Two latches close the basket of each fruit press, and in each a link joins a lever to a catch; that makes 3,000 links a year. The lever is a channel 25 mm wide outside, and the link lies across it in two open seats 6.4 mm wide. The catch is a block 25 mm wide with a seat 6.5 mm high. When shut, the two seats' centres are 25 mm apart. The link must pass round both parts with some side play and turn freely in the lever. It carries up to 4.1 kN, every time wet fruit is pressed, and gets splashed with juice. Shut, it must also hold the latch taut while nothing is being pressed.

The seats suit 6 mm round wire, so the link is one piece of it, bent into a rectangle 25 x 37 mm on the centre line. Inside it is 31 mm wide, 3 mm clear of lever and catch on each side.

The corners have a 6 mm centre-line radius, which leaves 25 mm between them, the width of each neighbour. Each side carries 2.05 kN, 6 mm out from where the bar is supported. That is 12.3 N m on 21 mm³, or 580 MPa, and the tight corner raises it to 1,000 MPa or more on the inside. Mild steel would open up. I use C45, bent soft, then hardened and tempered to about 42 HRC, for a yield near 1,200 MPa. Juice would rust it bare, and pits would start cracks at such a stress, so after tempering it gets a powder coat fit for food. That cures at about 200 °C, too cool to soften the wire. With 0.08 mm of coat the wire is 6.16 mm thick, and still turns in the 6.4 mm seats.

The wire's ends meet with a 1 mm gap in the middle of the catch's bar. There the seat supports both of them, so no weld is needed that would spoil the hardening.

The program draws the link as it sits under load, with its ends square to the sides. Bent to that shape, it would have no spring to hold the unloaded latch taut, and the full pull would spread each end by about 1.3°. Before hardening, both ends are therefore bent 1.5° further than drawn, toward the lever's bar.

The part in CadQuery (millimetres):

```python
"""Loop. One wire, hardened, tempered and then powder-coated, drawn bare and as it sits under load, with its ends flat in the catch. Free, they are bent 1.5 degrees further, toward the lever's bar."""

import cadquery as cq

WIRE = 6
LOOP_L, LOOP_W, LOOP_BEND, LOOP_GAP = 25, 37, 6, 1  # on the wire's centre line

path = (
    cq.Workplane("YZ")
    .moveTo(-LOOP_L, LOOP_GAP / 2)
    .lineTo(-LOOP_L, LOOP_W / 2 - LOOP_BEND)
    .tangentArcPoint((-LOOP_L + LOOP_BEND, LOOP_W / 2), relative=False)
    .lineTo(-LOOP_BEND, LOOP_W / 2)
    .tangentArcPoint((0, LOOP_W / 2 - LOOP_BEND), relative=False)
    .lineTo(0, -LOOP_W / 2 + LOOP_BEND)
    .tangentArcPoint((-LOOP_BEND, -LOOP_W / 2), relative=False)
    .lineTo(-LOOP_L + LOOP_BEND, -LOOP_W / 2)
    .tangentArcPoint((-LOOP_L, -LOOP_W / 2 + LOOP_BEND), relative=False)
    .lineTo(-LOOP_L, -LOOP_GAP / 2)
    .wire()
)
loop = cq.Workplane("XY", origin=(0, -LOOP_L, LOOP_GAP / 2)).circle(WIRE / 2).sweep(path)

result = loop
```
